Between the face and the lid of a sheet-metal power supply, 95 mm wide and 40 high, a bridge must tie the side walls together and close the top. Dimensions in mm: x from the left, y back from the face, z from the underside.
- The face is of steel, painted black. Its top flange ends at y 4.2, flush at z 40.
- The face's ears lie inside the walls; their inner sides are at x 1.6 and 93.4, from z 27 to 37.8, back to y 11.4. An M3 screw comes through wall and ear on each side at y 7.8, z 32.5 and needs a thread.
- The lid, 0.8 thick and flush at z 40, begins at y 16.5. Its M3 screw at x 83, y 21.5 needs a thread too.
- A latch moves inside the right wall: a stem up to z 25.3, and ramps from y 14 back, up to z 34.3.
- The seams must conduct, against radio noise.
- Quantity: 60,000 a year.

Three screws need threads and every seam must conduct, so I use bare galvanised steel, 0.8 mm, with M3 collars drawn in the progressive die. Each collar adds 1 mm to the sheet and gives 1.8 mm of thread without a nut.

The piece is a shallow bridge. Its top fills the band from y 4.2 to the lid's edge. There it joggles down by one sheet thickness at 30° and runs on as a tongue to y 26, so the lid lies flush and laps it by 9.5 mm. The top screw clamps that lap.

The legs lie against the face's ears, so one screw on each side clamps wall, ear and leg together. They end at z 27, above the latch's stem, and at y 11.4, ahead of its ramps, so the latch can swing inward past them. Free corners are rounded by 1 mm.

The seam to the face needs bare metal and a bridge. Paint on the ears would part them from the walls and legs, so I ask the face's designer to zinc-plate the face, and to mask both sides of its ears and the top of its flange from the paint, from y 1.6 back. The side screws then clamp bare metal to bare metal.

The flange only meets the band edge to edge, without pressure. That alone could leave a slot 89 mm long, where the usual limit is a twentieth of a wavelength, 15 mm at 1 GHz. So a strip of tinned copper foil tape with conductive adhesive, 88 mm long, 5 mm wide and 0.1 mm thick, bridges the seam on top, with 2.5 mm on each piece. The tin spares the zinc, which bare copper would corrode in damp air. The tape is pressed on once the side screws are tight, and makes the supply 40.1 mm high there.

The part in FreeCAD (millimetres):

```python
"""Front frame. The bare bridge that ties the walls together."""

import math
import FreeCAD as App
import Part
from FreeCAD import Vector

W = 95
H = 40
T, R = 0.8, 0.8  # sheet and its inside bend radius
BEND, MID = T + R, T / 2
RELIEF = 0.6  # a cut-out runs this far past a bend
BAND, SEAM, LAP_END = 4.2, 16.5, 26  # where the frame's band begins, the cover begins, and the lap under it ends
JOGGLE_ANGLE = 30
EAR_END, LEG_END = 11.4, 14  # the ears end at the first, and so do the legs up to SKIRT_HIGH; above it the legs run on to RELIEF short of the second
SKIRT_HIGH = 35.5
COLLAR_H = 1
TOP_SCREW = (83, 21.5)
UPPER_SCREW = (7.8, 32.5)
WINDOW_HIGH = 27
LEFT = Vector(-1, 0, 0)
RIGHT = Vector(1, 0, 0)
DOWN = Vector(0, 0, -1)

FRAME_COLLARS = [
    (Vector(3 * T, *UPPER_SCREW), RIGHT),
    (Vector(W - 3 * T, *UPPER_SCREW), LEFT),
    (Vector(*TOP_SCREW, H - 2 * T), DOWN),
]


def block(xs, ys, zs):
    """A box between two values on each axis."""
    return Part.makeBox(*[max(v) - min(v) for v in (xs, ys, zs)], Vector(min(xs), min(ys), min(zs)))


def fillet(body, radius, points):
    """Rounds the edges whose middles lie nearest to the points."""
    edges = [min(body.Edges, key=lambda e: e.CenterOfMass.distanceToPoint(Vector(*p))) for p in points]
    return body.makeFillet(radius, edges)


def collars(body, places, t=T):
    """Adds a collar with a through hole at each place."""
    reach = max(t, COLLAR_H)
    for point, way in places:
        body = body.fuse(Part.makeCylinder((3 + t) / 2, COLLAR_H, point, way))
        body = body.cut(Part.makeCylinder(3 / 2, 2 * reach, point - way * reach, way))
    return body


# The band: a folded strip with a leg at each side; foil tape over its front 2.5 joins it to the face's flange
depth = (BAND, LEG_END - RELIEF)
middle = sum(depth) / 2
inside = block((3 * T, W - 3 * T), depth, (WINDOW_HIGH, H - T))
inside = fillet(inside, R, [(x, middle, H - T) for x in (3 * T, W - 3 * T)])
band = block((2 * T, W - 2 * T), depth, (WINDOW_HIGH, H))
band = fillet(band, BEND, [(x, middle, H) for x in (2 * T, W - 2 * T)])
band = band.cut(inside).cut(block((0, W), (EAR_END, LEG_END), (0, SKIRT_HIGH)))
band = fillet(band, 1, [(x, y, WINDOW_HIGH) for x in (2.5 * T, W - 2.5 * T) for y in (BAND, EAR_END)])

# The top: joggled down by one sheet to lap under the cover
run = T / math.tan(math.radians(JOGGLE_ANGLE))
miter = MID * math.tan(math.radians(JOGGLE_ANGLE / 2))
inset = 2 * T + BEND + RELIEF
high, low = SEAM - MID - run, SEAM - MID  # where the joggle's middle line bends
profile = [
    (BAND, H),
    (high + miter, H),
    (low + miter, H - T),
    (LAP_END, H - T),
    (LAP_END, H - 2 * T),
    (low - miter, H - 2 * T),
    (high - miter, H - T),
    (BAND, H - T),
]
outline = Part.makePolygon([Vector(inset, y, z) for y, z in profile + profile[:1]])
top = Part.Face(outline).extrude(Vector(W - 2 * inset, 0, 0))
for y, z, radius in [
    (high + miter, H, BEND),
    (high - miter, H - T, R),
    (low + miter, H - T, R),
    (low - miter, H - 2 * T, BEND),
]:
    top = fillet(top, radius, [(W / 2, y, z)])
top = fillet(top, 1, [(x, LAP_END, H - 1.5 * T) for x in (inset, W - inset)])

result = collars(band.fuse(top).removeSplitter(), FRAME_COLLARS).removeSplitter()
Part.show(result)
```
